Each tray of a wafer magazine slides on a guide at either side, and this is the right-hand one, 450 a year. Measure from the wall's recess, which is 0.7 deep and 11.4 high, from its back face and lower edge, and from mid-depth. The tray is a 1 mm steel plate, its edge 1.7 from the back face and its underside 1.2 up, with a bevel 1 wide and 0.6 high under that edge to clear a bend in the guide; it must be guided sideways with no more than 0.5 of play on this side.

Two M2.5 screws come through the wall 88 either side of mid-depth, 5.7 up, and an M4 plunger passes through at mid-depth at the same height. The wall reaches 111.5 to front and rear. Trays leave at the front but are also fed by hand from the rear, where they need a lead-in. Blocks on the tray below pass 3.8 under the lower edge. The load is 5 N. No grease is allowed, and a damaged guide must be replaceable alone.

The tray needs a ledge and a wall, so the rail is an angle, 11 x 11, laser cut from 1.2 mm 304 and bent. That thickness puts the ledge at 1.2 and leaves 1.7 − 1.2 = 0.5 beside the tray. Stainless needs no coating that a sliding steel tray could wear off.

At the rear the upright wall stops at 103.5, and the ledge runs on alone, so it can be bent down by 30° as a tongue. It ends just inside the wall's rear edge. Its tip drops 3.2 below the rail's underside, which leaves 0.6 over the blocks of the tray below. More slope or length would soon touch them.

The M2.5 holes are tapped in the rail itself, so it is undone from outside without a nut. They are placed from the ledge after bending, because the screws set the tray's height. The plunger passes through a clear hole of 4.5.

CAD program (build123d, mm):

```python
"""Right rail."""

from build123d import *

SIDES = (-1, 1)
CLEAR = {2: 2.4, 2.5: 2.7, 3: 3.4, 4: 4.5}  # clearance holes
RAIL_LEG, RAIL_T, RAIL_R, RAIL_C = 11, 1.2, 1.2, 1.5
RAIL_FRONT, RAIL_REAR = -110.5, 103.5
TONGUE_Y, TONGUE_L, TONGUE_ANGLE, TONGUE_C = 105, 6, 30, 1
RAIL_SCREW_Y, RAIL_SCREW_Z = 88, 5.7
LOW = (Align.MIN, Align.MIN)


def facing(point, normal):
    """A place whose z axis points along normal."""
    return Plane(origin=point, z_dir=normal).location


def make_left_rail():
    """Its back is x = 0 and its underside z = 0."""
    heel = RAIL_R + RAIL_T
    with BuildPart() as rail:
        with BuildSketch(Plane.XZ.offset(-RAIL_REAR)) as angle:
            Rectangle(RAIL_LEG, RAIL_LEG, align=LOW)
            with Locations((RAIL_T, RAIL_T)):
                Rectangle(RAIL_LEG, RAIL_LEG, align=LOW, mode=Mode.SUBTRACT)
            fillet(angle.vertices().sort_by_distance((0, 0))[0], heel)
            fillet(angle.vertices().sort_by_distance((RAIL_T, RAIL_T))[0], RAIL_R)
        extrude(amount=RAIL_REAR - RAIL_FRONT)
        # the ledge runs on and bends down as a lead-in
        with BuildSketch(Plane.XZ.offset(-TONGUE_Y)), Locations((heel, 0)):
            Rectangle(RAIL_LEG - heel, RAIL_T, align=LOW)
        extrude(amount=TONGUE_Y - RAIL_REAR)
        revolve(rail.faces().sort_by(Axis.Y)[-1], Axis((0, TONGUE_Y, -RAIL_R), (-1, 0, 0)), TONGUE_ANGLE)
        extrude(rail.faces().sort_by(Axis.Y)[-1], TONGUE_L)
        chamfer(rail.faces().sort_by(Axis.Y)[-1].edges().sort_by(SortBy.LENGTH)[:2], TONGUE_C)
        chamfer(rail.edges().filter_by(Axis.X).group_by(Axis.Z)[-1], RAIL_C)
        chamfer(rail.edges().filter_by(Axis.Z).group_by(Axis.Y)[0].sort_by(Axis.X)[-1], RAIL_C)
        with Locations(*[facing((0, s * RAIL_SCREW_Y, RAIL_SCREW_Z), (1, 0, 0)) for s in SIDES]):
            Hole(2.5 / 2)
        with Locations(facing((0, 0, RAIL_SCREW_Z), (1, 0, 0))):
            Hole(CLEAR[4] / 2)
    return rail.part


result = mirror(make_left_rail(), Plane.YZ)
```
